On top of a robot's lift column sits a part that closes it, holds the front strip and anchors the lift belt. Take x and y from the column's centre, x towards the arm.

The column is an extrusion 116 mm in x and 164 mm in y; its two y faces bow outwards by 8 mm between flat lips 6 mm wide. M6 threads lie at x = ±51.5, y = ±75.5. The removable strip that covers the front opening has its own M6 thread at x = 51, y = 0, and must come free while your part stays on.

The belt's fork hangs 10 mm below the column's end. Its flat top runs from x = -50 to -12 and y = 37 to 67, with an M6 thread at x = -27, y = 52. It has to be drawn up against a belt pull of 400 N and then locked. People see and wipe this surface. We build 60 a year.

The belt's load pulls this part down onto the column, so it works as a plate resting on its rim. I take 10 mm of 6061. Even a strip 40 mm wide, spanning the full 164 mm alone, would see only 400 x 164 / 4 / 667 = 25 MPa.

The outline follows the bowed column and stands 1 mm proud all round, which hides small differences between the two parts. At 60 a year it is milled from plate and powder coated.

All M6 holes are countersunk, so the top wipes clean: four for the column, one for the strip and one that draws up the fork. The strip has its own screw, and can be released without touching the others.

Beside the tension screw, at x = -16.5, an M4 thread runs through the plate. A 20 mm set screw in it crosses the 10 mm gap, presses on the fork and ends flush with the top.

CAD program (OpenSCAD, mm):

```openscad
// Column cap.

$fn = 96;

SEAT_T = 8;
BELT_V = 52;
AXLE_W = 23;
JACK_W = 33.5;
COLUMN_W = 116;
COLUMN_D = 164;
COLUMN_BULGE = 8;
COLUMN_CAP = 10;
SEAT_X = SEAT_T - COLUMN_W / 2;
SIDES = [-1, 1];
CLEAR = 6.6;  // M6 clearance
eps = 0.01;

COLUMN_PORTS = [for (i = SIDES, j = SIDES) [i * (COLUMN_W - 13) / 2, j * (COLUMN_D - 13) / 2]];
STRIP_PORT = [COLUMN_W / 2 - 7, 0];

TOP_SCREWS = concat(COLUMN_PORTS, [STRIP_PORT]);
TOP_TENSION = [SEAT_X + AXLE_W, BELT_V];
TOP_JACK = [SEAT_X + JACK_W, BELT_V];

// A countersunk clearance hole, down from the origin.
module sunk(m, depth) {
    r = CLEAR / 2;
    head = 2.24 * m / 2;
    rotate_extrude()
        polygon([
            [0, eps], [head, eps], [head, 0], [r, r - head],
            [r, -depth - eps], [0, -depth - eps]
        ]);
}

// A tapped through hole, down from the origin; threads are plain.
module tapped(m, depth) {
    translate([0, 0, -depth - eps])
        cylinder(d = m, h = depth + 2 * eps);
}

// An outline whose two y faces are bowed between flat lips.
module bulged(width, depth, bulge, lip = 0, steps = 48) {
    chord = width / 2 - lip;
    r = (chord * chord + bulge * bulge) / (2 * bulge);
    half = asin(chord / r);
    polygon([
        for (s = [1, -1]) each [
            [s * width / 2, s * depth / 2],
            for (i = [0 : steps])
                let (a = half * (1 - 2 * i / steps))
                    [s * r * sin(a), s * (depth / 2 + bulge - r + r * cos(a))],
            [-s * width / 2, s * depth / 2]
        ]
    ]);
}

difference() {
    linear_extrude(COLUMN_CAP)
        bulged(COLUMN_W + 2, COLUMN_D + 2, COLUMN_BULGE, 7);

    translate([0, 0, COLUMN_CAP]) {
        for (p = TOP_SCREWS)
            translate(p) sunk(6, COLUMN_CAP);
        translate(TOP_TENSION) sunk(6, COLUMN_CAP);
        translate(TOP_JACK) tapped(4, COLUMN_CAP);
    }
}
```
